Bottom plate of the welded frame of a 600 kg transport cart. Datum: cart centre, x lengthwise; underside 30 mm above the ground.

- Joins upright plates at y ±200 to 206 and x ±290 to 294, and on each side a cheek at y ±284 to 292. Edge strips stand at y ±345 and x ±495.
- Drive wheels, 200 mm across, at x 0, y ±260 to 320, axle 100 mm up. They move ±11 mm and come off sideways. Their carriers start at y ±216; screw heads reach in to ±210.
- Castors at x ±385, y ±238 sweep 86 mm radius.
- A stop rod's foot with a 16 mm spigot at x -128, y ±258 pulls up with 11 kN at worst.
- A camera at the centre reads the ground.
- A battery channel covers x 107 to 287.
- Carries drivers on M5 screws and tray pillars on M6.
- Indoors, painted; 200 a year.

The pull of the stop rods decides the material. Each foot stands on a 78 mm strip between upright and cheek, its middle 26 mm from the cheek, so the plate sees up to 11,000 x 52² x 26 / 78² = 127 N m there. The wheel opening begins 26 mm away, which leaves some 80 mm of plate to carry it: about 265 MPa at 6 mm. S235 would yield, so the plate is S355.

It is laser-cut, which makes every opening cheap, then drilled and tapped. The middle is 588 x 690 mm. Beyond it only a tongue 290 mm wide runs to each end, 7 mm clear of the sweeping castors. The wheel openings are 204 mm long and open outward, so a wheel comes off sideways. A notch runs on to the upright at y 206, where the swinging screw heads would hit the plate.

A 104 x 90 mm window serves the camera. Another of 130 x 270 mm under the battery channel saves 1.6 kg.

The part in CadQuery (millimetres):

```python
"""Floor. Its underside lies on z = 0, which is 30 mm above the ground."""

import cadquery as cq

CORNER_X, CORNER_Y, CORNER_R = 390, 240, 108
END_X, SIDE_Y = CORNER_X + CORNER_R, CORNER_Y + CORNER_R
FLOOR_T = 6
WALL_T = 3
BULKHEAD_T = 4
WEB_T = 6
INNER_X, INNER_Y = END_X - WALL_T, SIDE_Y - WALL_T
BAY_X, TONGUE_Y = 290, 145
WELL_X, WELL_Y = 102, 210  # floor and sills stand open, so that a wheel comes off sideways
WEB_Y = 200
NOTCH_X = 54
JACK_X = -128
JACK_Y = 258
FOOT_SPIGOT = 16
PILLAR_Y = 186
BATTERY_X = 197
TRAY_X = (-286, 73)
POWER_TRAY_X = (82, 316)
PILLAR_IN = 11
READER_WINDOW = (104, 90)
READER_FEET = [(-71, 0), (71, 0)]
EAR = 12
WHEEL_DRIVER = (140, 90)  # length and width of a boxed unit
CHOPPER = (110, 60)
BRAKE_RELAY = (72, 44)
WHEEL_DRIVERS_AT = [cq.Location(cq.Vector(-175, s * 135, 0)) for s in (-1, 1)]
CHOPPER_AT, BRAKE_RELAY_AT = [
    cq.Location(cq.Vector(x, 0, 0), cq.Vector(0, 0, 1), 90) for x in (-240, -125)
]


def grid(dx, dy, x=0, y=0):
    return [(x + i * dx / 2, y + j * dy / 2) for i in (-1, 1) for j in (-1, 1)]


def window(x0, x1, y0, y1, r):
    return (
        cq.Workplane("XY")
        .center((x0 + x1) / 2, (y0 + y1) / 2)
        .rect(abs(x1 - x0), abs(y1 - y0))
        .extrude(FLOOR_T)
        .edges("|Z")
        .fillet(r)
    )


def unit_screws(unit):
    length, width = unit
    x = length + EAR
    return grid(x, width - 2 * EAR) if width > 80 else [(-x / 2, 0), (x / 2, 0)]


def spots(place, points):
    """Where points of a placed part lie in plan."""
    return [(place * cq.Location(cq.Vector(x, y, 0))).toTuple()[0][:2] for x, y in points]


JACKS = [(JACK_X, s * JACK_Y) for s in (-1, 1)]
PILLARS = [
    (x, s * PILLAR_Y)
    for x0, x1 in (TRAY_X, POWER_TRAY_X)
    for x in (x0 + PILLAR_IN, x1 - PILLAR_IN)
    for s in (-1, 1)
]  # the last two stand on the rear shelf
FLOOR_UNITS = [
    *((WHEEL_DRIVER, at) for at in WHEEL_DRIVERS_AT),
    (CHOPPER, CHOPPER_AT),
    (BRAKE_RELAY, BRAKE_RELAY_AT),
]
FLOOR_UNIT_SCREWS = [p for unit, at in FLOOR_UNITS for p in spots(at, unit_screws(unit))] + READER_FEET

floor = (
    cq.Workplane("XY")
    .rect(2 * (BAY_X + BULKHEAD_T), 2 * INNER_Y)
    .extrude(FLOOR_T)
    .union(cq.Workplane("XY").rect(2 * INNER_X, 2 * TONGUE_Y).extrude(FLOOR_T))
)
for s in (-1, 1):
    floor = floor.cut(window(-WELL_X, WELL_X, s * WELL_Y, s * (SIDE_Y + 10), 8))
    floor = floor.cut(
        window(-NOTCH_X, NOTCH_X, s * (WEB_Y + WEB_T), s * SIDE_Y, 3)
    )  # the heads of the gearbox screws swing past
floor = floor.cut(window(BATTERY_X - 65, BATTERY_X + 65, -135, 135, 15))  # the battery box closes it
floor = floor.cut(
    window(-READER_WINDOW[0] / 2, READER_WINDOW[0] / 2, -READER_WINDOW[1] / 2, READER_WINDOW[1] / 2, 15)
)

result = (
    floor.faces(">Z")
    .workplane(origin=(0, 0, 0))
    .pushPoints(JACKS)
    .hole(FOOT_SPIGOT + 0.3)
    .pushPoints(PILLARS[:6])
    .hole(6)
    .pushPoints(FLOOR_UNIT_SCREWS)
    .hole(5)
)
```
